One motor drives two lead screws through a gear train. The motor's shaft and both screws each carry a gear of this kind, and a single design should serve all three places. That makes 36 a year.

- Shaft: 10 mm, key 3 x 3 x 14. It ends 14.5 mm beyond the plane where the gear starts. An M4 screw with a 16 mm washer in its end draws the gear against a spacer.
- Mates: 34 teeth, module 1.5, 8 mm wide, at 42 mm centres. The motor's gear drives two of them.
- On the motor, the gear's far end also runs in a bearing 20 x 32 x 7, from 8 to 15 mm beyond that plane.
- Motor torque 10.4 N m rated, 15 N m peak, shared by both screws; 71 rpm, greased.

At 42 mm centres against 34 teeth the gear has 22, so its pitch circle is 33 mm. Each mesh carries half the motor's torque: 10,400 / 16.5 / 2 = 315 N. On a 7 mm face the flanks then see about 710 MPa, which hardened 42CrMo4 bears without carburising. The face is 1 mm narrower than its mates, so small errors along the shaft cost no contact.

Only the motor's gear needs a bearing seat, but one pattern for all three is cheaper than two. The hub is 23 mm across up to 8 mm, as a shoulder, then 20.01 mm up to 15 mm for the bearing.

At 15 mm the gear is 0.5 mm longer than the shaft it sits on, so the end washer clamps the gear and not the shaft.

Teeth are hobbed and the keyway is broached right through before hardening. The 10 mm bore and the bearing seat are ground afterwards, so they stay true to each other.

CAD program (CadQuery, mm):

```python
"""Screw gear."""

import math
import cadquery as cq

BEARINGS = {"688": (8, 16, 5), "6000": (10, 26, 8), "6001": (12, 28, 8), "6802": (15, 24, 5), "6804": (20, 32, 7), "6805": (25, 37, 7), "6807": (35, 47, 7), "6902": (15, 28, 7)}  # all 2RS, clearance C3
LEAD_IN = 0.5  # chamfer of seats and shaft ends
K5 = 0.01
SPUR_M = 1.5
BACKLASH = 0.1
HUB_KEY = (3, 3, 14)
HUB_SHOULDER = 8
HUB_L = 15
ARM_TEETH = (22, 34)
ARM_GEAR_W = 7


def polar(r, degrees):
    return r * math.cos(math.radians(degrees)), r * math.sin(math.radians(degrees))


def involute(module, teeth, backlash=BACKLASH):
    """A hobbed gear's outline, 20 degrees, with a tooth on +x."""
    angle, pitch = math.radians(20), module * teeth / 2
    base, root, tip = pitch * math.cos(angle), pitch - 1.25 * module, pitch + module
    inv = lambda a: math.tan(a) - a
    half = lambda r: math.degrees((module * math.pi / 2 - backlash) / (2 * pitch) + inv(angle) - inv(math.acos(base / r)))
    corner = module * (math.pi / 4 - 1.25 * math.tan(angle)) + backlash / 2  # half the width of the hob's tip
    swept = lambda r: 180 / teeth - math.degrees(math.acos(root / r) - (math.sqrt(r * r - root * root) - corner) / pitch)
    foot, low = swept(root), max(base + 0.02, root + 0.4 * module)
    neck, middle = (2 * root + low) / 3, (low + tip) / 2

    gear = cq.Workplane("XY").moveTo(*polar(root, -foot))
    for k in range(teeth):
        a = 360 * k / teeth
        gear = (
            gear.threePointArc(polar(neck, a - swept(neck)), polar(low, a - half(low)))
            .threePointArc(polar(middle, a - half(middle)), polar(tip, a - half(tip)))
            .threePointArc(polar(tip, a), polar(tip, a + half(tip)))
            .threePointArc(polar(middle, a + half(middle)), polar(low, a + half(low)))
            .threePointArc(polar(neck, a + swept(neck)), polar(root, a + foot))
            .lineTo(*polar(root, a + 360 / teeth - foot))
        )
    return gear.close()


KEY_DEPTH = {2: (1.2, 1), 3: (1.8, 1.4), 5: (3, 2.3), 8: (4, 3.3)}  # DIN 6885: in the shaft, in the hub


def hub_keyway(bore, key, length):
    return cq.Workplane("XY").box(bore / 2 + KEY_DEPTH[key[0]][1], key[0], length, centered=(False, True, False))


def make_screw_gear():  # on the motor and on both lead screws
    hub = BEARINGS["6804"][0] + K5
    return (
        involute(SPUR_M, ARM_TEETH[0])
        .extrude(ARM_GEAR_W)
        .faces(">Z").workplane(origin=(0, 0, 0))
        .circle(23 / 2).extrude(HUB_SHOULDER - ARM_GEAR_W)
        .faces(">Z").workplane(origin=(0, 0, 0))
        .circle(hub / 2).extrude(HUB_L - HUB_SHOULDER)
        .faces(">Z").edges().chamfer(LEAD_IN)
        .faces(">Z").workplane(origin=(0, 0, 0))
        .hole(10)
        .faces("<Z").edges(cq.selectors.NearestToPointSelector((0, 0, 0))).chamfer(LEAD_IN)
        .cut(hub_keyway(10, HUB_KEY, HUB_L))
    )


result = make_screw_gear()
```
